In a robotic thumb's base, two ellipsoids with half axes of 21.02 and 7.6 mm roll on each other, each centred in a bar 5 mm thick, and one of these links on each side of the bars must let them roll sideways but not slide, twist or part. With the lower bar's centre as datum and x along it, the upper bar's centre lies at (−1.2, 15.4) mm and is tilted 8.75° when the thumb stands out, its rest position; from there it rolls back through 17.5°. The bars' side faces are cut back 0.5 mm out to 21 mm from their centres, so that a flat link swings clear, and have M2 threads 24 and 28.5 mm from their centres, at +x on the lower and −x on the upper bar, and the other way round on the far side; a tendon passes 8 mm outside the middle of one of those faces, or just under 6 mm with the thumb bent right back, each link carries about 3.5 N lengthwise, and ten are needed a year.

Two equal ellipses that roll without slip keep opposite foci a fixed distance apart, equal to the long axis. So a rigid link with a hinge over one focus of each ellipsoid does the job. The foci lie √(21.02² − 7.6²) = 19.6 mm from the centres, and the hinges are 42.04 mm apart.

Pins there would add play. Polypropylene bears repeated bending, so the hinges are notches in a single piece, routed from 5 mm plate with light cuts.

Each notch is 0.6 mm thick with 1 mm fillets, and bends 8.75°, half of the roll. That strains its surface by between 1 and 2 %. Its section of 0.6 × 5 mm carries 3.5 N at 1.2 MPa. The link between the notches is 4 mm wide, so that it stays straight.

Each foot is 9.1 mm long and has two 2.1 mm holes, which stop it from turning. The piece is cut in its rest position. At 5 mm thick, it leaves 3 mm under the tendon, but less than 1 mm with the thumb bent right back, so it must not be thicker. The screw heads lie well to the side of the tendon.

CAD program (CadQuery, mm):

```python
"""Flexure. One on each side of the joint, crossed: the magnets can roll sideways, but not slide, twist or part. It is relaxed with the thumb abducted."""

from math import cos, hypot, radians, sin, sqrt
import cadquery as cq

MAGNET_A, MAGNET_B = 21.02, 7.6
FOCUS = sqrt(MAGNET_A**2 - MAGNET_B**2)
SWAY = 8.75
MAGNET_PITCH = 2 * hypot(MAGNET_A * sin(radians(SWAY / 2)), MAGNET_B * cos(radians(SWAY / 2)))
BAR_T = 5
FLEXURE_T, FLEXURE_W, FLEXURE_FOOT, FLEXURE_SCREWS, FLEXURE_HOLE = 5, 4, (21.9, 31), (24, 28.5), 2.1
NOTCH_T, NOTCH_L, NOTCH_R = 0.6, 5.2, 1  # 8.75 degrees strain a notch by 1.1 %
SWAYED = cq.Plane(
    cq.Location((0, 0, 0), (0, 0, 1), SWAY / 2) * cq.Location((0, MAGNET_PITCH, 0), (0, 0, 1), SWAY / 2)
)  # the upper tie bar, seen from the lower


def flexure_body():
    """Two feet and a link, with a notch hinge over a focus of each magnet."""
    near, far = cq.Vector(FOCUS, 0, 0), SWAYED.toWorldCoords((-FOCUS, 0, 0))
    link = cq.Plane(origin=(near + far) * 0.5, xDir=near - far, normal=(0, 0, 1))
    body = (
        cq.Workplane(link)
        .rect(2 * MAGNET_A - NOTCH_L, FLEXURE_W)
        .extrude(FLEXURE_T)
        .union(cq.Workplane(link).rect(2 * (MAGNET_A + NOTCH_T) + NOTCH_L, NOTCH_T).extrude(FLEXURE_T))
    )
    for frame, s in ((cq.Plane.XY(), 1), (SWAYED, -1)):
        foot = (
            cq.Workplane(frame)
            .center(s * sum(FLEXURE_FOOT) / 2, 0)
            .rect(FLEXURE_FOOT[1] - FLEXURE_FOOT[0], BAR_T)
            .extrude(FLEXURE_T)
        )
        body = body.union(foot)
    return (
        body.edges("|Z")
        .filter(lambda e: abs(link.toLocalCoords(e.Center()).y) < NOTCH_T)
        .fillet(NOTCH_R)
    )


def flexure_holes():
    return [
        frame.toWorldCoords((s * x, 0, 0)).toTuple()
        for frame, s in ((cq.Plane.XY(), 1), (SWAYED, -1))
        for x in FLEXURE_SCREWS
    ]


result = flexure_body().cut(
    cq.Workplane("XY").pushPoints(flexure_holes()).circle(FLEXURE_HOLE / 2).extrude(FLEXURE_T)
)
```
